- Carries a sheet-metal cable trough beside a machine stand.
- Datum: the mounting plane, 1.5 mm off the stand's tube, at the level of the trough's bottom.
- Stand: two M8 threads, one above the other, 192 and 226 mm up. The tube reaches from 170 to 250 mm up; below it there is nothing to lean on.
- Trough: 176 mm wide, its middle 118.5 mm out. Four M6 studs point down, 45 mm to either side of that middle and 15 mm to either side along the track.
- The trough must be lined up on site: 3 mm up or down, 6 mm in or out.
- Load: about 250 N at the trough's middle.
- Coolant mist. 300 pieces a year.

The load is small but hangs far below its screws, so stiffness decides. An L of 60 × 8 mm S235, laser-cut and bent once, needs no welding.

The upright hangs free for almost 200 mm under the screws and carries 250 N × 118.5 mm = 30 N m. It bends by about 0.010 rad, which lets the trough's middle sink 1.2 mm; the shelf adds 0.2 mm. At 5 mm thick the sag would be four times as much. Beside the lower screw's slot 51 mm of width remains, and the stress there is about 55 MPa.

All adjustment is in slots. The two in the upright are 9 mm wide with 6 mm of travel in height. The four in the shelf are 8 mm wide with 12 mm of travel across. The shelf is 206.5 mm long and ends level with the trough's outer wall, so nothing sticks out into the aisle.

The part in OpenSCAD (millimetres):

```openscad
// Trough support. The mounting plane is x = 0 and the shelf runs out toward -x; z = 0 is the shelf's underside, 8 mm below the trough's bottom.

$fn = 96;

CLEAR_M8 = 9;
RIVET_HEAD_T = 1.5;
STAND_W = 600;
CHAIN_X = 420;
TROUGH_W = 176;
TROUGH_Z = 500;
SUPPORT_W = 60;
SUPPORT_T = 8;
SUPPORT_R = 10;
SUPPORT_TOP = 745;
SUPPORT_SCREW_Z = [692, 726];
// travel of its slots: the trough is lined up with the bed
SUPPORT_UP = 6;
SUPPORT_ACROSS = 12;
TROUGH_STUD_HOLE = 8;
TROUGH_STUD_GAP = [90, 30];

SUPPORT_X = STAND_W / 2 + RIVET_HEAD_T;
SUPPORT_Z = TROUGH_Z - SUPPORT_T;
SUPPORT_END = SUPPORT_X - CHAIN_X - TROUGH_W / 2;
SUPPORT_H = SUPPORT_TOP - SUPPORT_Z;

eps = 0.01;

function arc(centre, r, from, to, steps = $fn / 4) =
    [for (i = [0:steps])
        let (a = from + (to - from) * i / steps)
        centre + r * [cos(a), sin(a)]];

// Shelf and upright as one bent sheet, x across and z up the page.
module folded_section(t, r) {
    bend = [-r - t, r + t];
    polygon(concat(
        [[SUPPORT_END, 0]],
        arc(bend, r + t, -90, 0),
        [[0, SUPPORT_H], [-t, SUPPORT_H]],
        arc(bend, r, 0, -90),
        [[SUPPORT_END, t]]
    ));
}

module slot(travel, width) {
    hull()
        for (x = [-travel / 2, travel / 2])
            translate([x, 0])
                circle(d = width);
}

module support() {
    difference() {
        rotate([90, 0, 0])
            linear_extrude(SUPPORT_W, center = true)
                folded_section(SUPPORT_T, SUPPORT_R);

        for (z = SUPPORT_SCREW_Z)
            translate([-SUPPORT_T - eps, 0, z - SUPPORT_Z])
                rotate([90, 0, 90])
                    linear_extrude(SUPPORT_T + 2 * eps)
                        rotate(90)
                            slot(SUPPORT_UP, CLEAR_M8);

        for (a = [-1, 1], b = [-1, 1])
            translate([
                SUPPORT_X - CHAIN_X + a * TROUGH_STUD_GAP[0] / 2,
                b * TROUGH_STUD_GAP[1] / 2,
                -eps
            ])
                linear_extrude(SUPPORT_T + 2 * eps)
                    slot(SUPPORT_ACROSS, TROUGH_STUD_HOLE);
    }
}

support();
```
